Drain outlet for a lift-out bowl that catches photoresist and solvent; the bowl is 304, its floor 1.2 thick with a 17 mm hole. Work from the floor's underside, square to it.

- A V-ring for shafts of 17.5 to 19 goes round the outlet, against the floor. It seals on a ring-shaped face 4.5 below.
- That face surrounds a socket mouth of 21.5, straight for 8.6 and then narrowing to 16. The socket's axis lies 0.4 to one side of the hole's, and the bowl can shift 0.5 sideways.
- Away from the socket, a fixed floor lies 6.1 below. A bowl put in the wrong way round must stand at least 5 proud there, so that the machine's lid won't shut. It then carries up to 7 N.
- House suction of 250 Pa must draw at least 1.5 l/s through it.

It is rinsed daily in solvent. Quantity: 150 a year.

The outlet has to drain, carry a seal and act as a key. I turn it from 304, like the bowl, so that the two can be welded and polished together.

The outside is 19, the largest the V-ring takes, which leaves 1.25 a side in the socket for the 0.4 between the axes and the bowl's 0.5 of shift. The 15 bore passes about 0.65 × 177 mm² × 20.4 m/s = 2.3 l/s and leaves a 2 mm wall.

Length is set from both sides. At 12 it ends 1.1 above the socket's narrowing, and on the fixed floor it holds the bowl 5.9 up. A 1.5 bevel at the tip helps it find the mouth.

A neck of 16.9, as long as the floor is thick, fits up into the hole. It centres the spout and ends flush inside, where the weld can be dressed without leaving a lip to hold resist.

The part in CadQuery (millimetres):

```python
"""Bowl spout. Hangs in the waste socket, to which its V-ring seals it; anywhere else it stands on the well's floor, and keeps the bowl 6 off its seat.
Origin: its shoulder, under the bowl."""

import cadquery as cq

BOWL_T = 1.2
WELD_PLAY = 0.1
SPOUT_D, SPOUT_L, SPOUT_BORE, SPOUT_HOLE, SPOUT_LEAD_IN = 19, 12, 15, 17, 1.5

spout = (
    cq.Workplane("XY")
    .circle(SPOUT_D / 2)
    .extrude(-SPOUT_L)
    .faces("<Z")
    .edges()
    .chamfer(SPOUT_LEAD_IN)
    .faces(">Z")
    .workplane()
    .circle((SPOUT_HOLE - WELD_PLAY) / 2)
    .extrude(BOWL_T)
    .faces(">Z")
    .workplane()
    .hole(SPOUT_BORE)
)

result = spout
```
